Where a 355 nm laser beam enters a mirror housing, this part carries the beam's casing from the housing's wall toward the laser. From the wall's outer face, on the beam's axis: the wall is 8 mm thick and tapped M24 x 1 right through; the laser's nose, 36 mm across with a 12 mm bore, ends 21 mm out; and a sleeve that slides on the nose closes the joint, its last 8 mm bored to 45 mm and the step behind that bore standing 20 mm out. With the sleeve slid back, housing and part lift straight up past the nose; there is no load beyond tightening, the machine stands in a clean room at 20 to 25 °C, and we build 60 a year.

This is a round part with a thread, a seat and a collar, so I turn it from 6061-T6 bar in two set-ups and leave it bright. Scattered ultraviolet doesn't age aluminium as it would a plastic.

The collar is 44 mm across, which gives the sleeve's 45 mm bore 0.5 mm all round. It ends 20 mm from the wall, where the sleeve's step meets it, and the sleeve laps it by 8 mm. That leaves 21 - 20 = 1 mm to the laser's nose, so the housing can be lifted out without moving the laser.

The 14 mm bore is 1 mm wider all round than the nose's, so it doesn't clip the beam. The threaded end is 8 mm long and finishes flush with the inside of the wall. A relief 2 mm long and 22 mm across lets the 32 mm shoulder seat fully. Both ends have 1 mm chamfers.

The model, in FreeCAD:

```python
"""Beam port."""

import FreeCAD as App
import Part
from FreeCAD import Vector

PORT_THREAD, PORT_NECK, PORT_COLLAR, PORT_BORE = (24, 1, 8), (32, 5), (44, 20), 14

(d, pitch, length), (neck, neck_h), (collar, high) = PORT_THREAD, PORT_NECK, PORT_COLLAR

# Half section as (radius, z), from the bore at the thread end up to the collar
section = [
    (PORT_BORE / 2, -length),
    (d / 2 - pitch, -length),
    (d / 2, -length + pitch),
    (d / 2, -2 * pitch),
    (d / 2 - pitch, -2 * pitch),
    (d / 2 - pitch, 0),
    (neck / 2, 0),
    (neck / 2, neck_h),
    (collar / 2, neck_h),
    (collar / 2, high - pitch),
    (collar / 2 - pitch, high),
    (PORT_BORE / 2, high),
]
points = [Vector(r, 0, z) for r, z in section]
profile = Part.Face(Part.makePolygon(points + points[:1]))

result = profile.revolve(Vector(0, 0, 0), Vector(0, 0, 1), 360)
Part.show(result)
```
